Please design the floor of a robot hull, 340 mm wide and 661 mm long. It is screwed on from below and comes off for service. Measure from the front lower edge, with x from the middle.

- Frame, M5: at 12 mm, x = ±52 and ±156; at 649 mm, x = 0, ±84 and ±156; at 286 and 450 mm, x = ±130.
- Motor controller, tapped M5: at 318 and 418 mm, x = ±85. It sheds its heat into the floor.
- Battery, 10 kg, from 54 to 244 mm. Its straps need upright M5 threads at 37 and 260 mm, x = ±80; its side stops at 79 and 219 mm, x = ±158.

Allow 3 g for jolts. Splash comes in at the front and must leave before it reaches the battery. A frame member covers the first 23 mm. 200 a year.

The controller's heat decides the material: 6061 conducts far better than steel, and weighs a third. The floor is one flat plate, laser-cut, with its edges broken on the mill. Powder coat covers it except in the studs' holes and at the controller's seat, where paint would hold back heat.

Three millimetres is enough for the battery. Between the frame's rows at 12 and 286 mm the span is 274 mm. The battery covers the middle 190 mm of it. At 3 g, 294 N x (274 / 4 - 190 / 8) = 13.2 N m on 340 x 3² / 6 = 510 mm³ gives 26 MPa. At rest the plate sags about 0.6 mm.

Seventeen 5.5 mm holes take the frame's and controller's screws. Eight 5 mm holes take self-clinching studs, so the straps and stops can be undone from above with the floor in place.

Three 6 mm drains lie 34 mm from the front edge, behind the frame member and ahead of the battery. The plate is 0.6 mm short at each end, so it doesn't catch on its neighbours.

CAD program (CadQuery, mm):

```python
"""Belly."""

import math
import cadquery as cq


def polar(length, angle, start=(0, 0)):
    return (start[0] + length * math.cos(math.radians(angle)), start[1] + length * math.sin(math.radians(angle)))


CLEAR = {3: 3.4, 4: 4.5, 5: 5.5, 6: 6.6, 8: 8.5, 10: 11, 12: 12.5}
HULL_W = 340
COVER_T = 2
BELLY_T = 3  # aluminium: it is the controller's heat sink
TAIL = (-307, 110)
LEAN, REAR_L, PANEL_SLOPE, PANEL_L, ROOF_L, FRONT_SLOPE = 10, 180, 25, 133, 280, 17
FRONT_L = 330
CREASE = polar(REAR_L, 90 + LEAN, TAIL)
ROOF_REAR = polar(PANEL_L, PANEL_SLOPE, CREASE)
ROOF_FRONT = polar(ROOF_L, 0, ROOF_REAR)
NOSE = polar(FRONT_L, -FRONT_SLOPE, ROOF_FRONT)
CHIN = polar((NOSE[1] - TAIL[1]) / math.cos(math.radians(LEAN)), -90 - LEAN, NOSE)
CORNERS = [TAIL, CREASE, ROOF_REAR, ROOF_FRONT, NOSE, CHIN]
FACES = ["rear", "panel", "roof", "front", "nose", "belly"]
FACE_L = {face: math.dist(CORNERS[k], CORNERS[(k + 1) % 6]) for k, face in enumerate(FACES)}
SCREW_X, SCREW_EDGE, LID_SCREW_EDGE = 156, 12, 28
ROW_2, ROW_4, ROW_5 = [-SCREW_X, SCREW_X], [SCREW_X * k / 3 for k in (-3, -1, 1, 3)], [-SCREW_X, -84, 0, 84, SCREW_X]
FIRST_ROW = {"rear": ROW_4, "panel": ROW_4, "roof": ROW_2, "front": ROW_4, "nose": ROW_5, "belly": ROW_4}
LAST_ROW = {"rear": ROW_5, "panel": ROW_2, "roof": ROW_4, "front": ROW_4, "nose": ROW_5, "belly": ROW_5}
FIRST_EDGE = {face: LID_SCREW_EDGE if face == "roof" else SCREW_EDGE for face in FACES}
TUBE_Y = (-96, 68)
TUBE_ROW = [-130, 130]
DRAIN_D, DRAIN_ROW, DRAIN_Y = 6, [-120, 0, 120], 320
BATTERY = (280, 190, 135)
BATTERY_Y = 205
STRAP_X = 80
STRAP_FOOT = 22
STOP_STUD_X = 158
STOP_STUD_Y = (-70, 70)
CONTROLLER_Y = -14
CONTROLLER_SCREWS = [(x, y) for x in (-85, 85) for y in (-50, 50)]


def cover_screws(face):
    return [(x, FIRST_EDGE[face]) for x in FIRST_ROW[face]] + [(x, FACE_L[face] - SCREW_EDGE) for x in LAST_ROW[face]]


def on_belly(x, y):
    return (x, CHIN[0] - y)


STRAP_HALF = BATTERY[1] / 2 + 0.5
STRAP_SCREW = STRAP_HALF + COVER_T + STRAP_FOOT - 8
BELLY_TUBE_SCREWS = [on_belly(x, y) for y in TUBE_Y for x in TUBE_ROW]
BELLY_STUDS = [on_belly(x, BATTERY_Y + y) for x in (-STRAP_X, STRAP_X) for y in (-STRAP_SCREW, STRAP_SCREW)]
BELLY_STOP_STUDS = [on_belly(x, BATTERY_Y + y) for x in (-STOP_STUD_X, STOP_STUD_X) for y in STOP_STUD_Y]
BELLY_CONTROLLER_SCREWS = [on_belly(x, CONTROLLER_Y + y) for x, y in CONTROLLER_SCREWS]
BELLY_DRAINS = [on_belly(x, DRAIN_Y) for x in DRAIN_ROW]

result = (
    cq.Workplane("XY", origin=(0, 0.6, 0))
    .box(HULL_W, FACE_L["belly"] - 2 * 0.6, BELLY_T, centered=(True, False, False))
    .edges("|Z")
    .fillet(1)
    .copyWorkplane(cq.Workplane("XY", origin=(0, 0, BELLY_T)))
    .pushPoints(cover_screws("belly") + BELLY_TUBE_SCREWS + BELLY_CONTROLLER_SCREWS)
    .hole(CLEAR[5])
    .pushPoints(BELLY_STUDS + BELLY_STOP_STUDS)
    .hole(5)
    .pushPoints(BELLY_DRAINS)
    .hole(DRAIN_D)
)
```
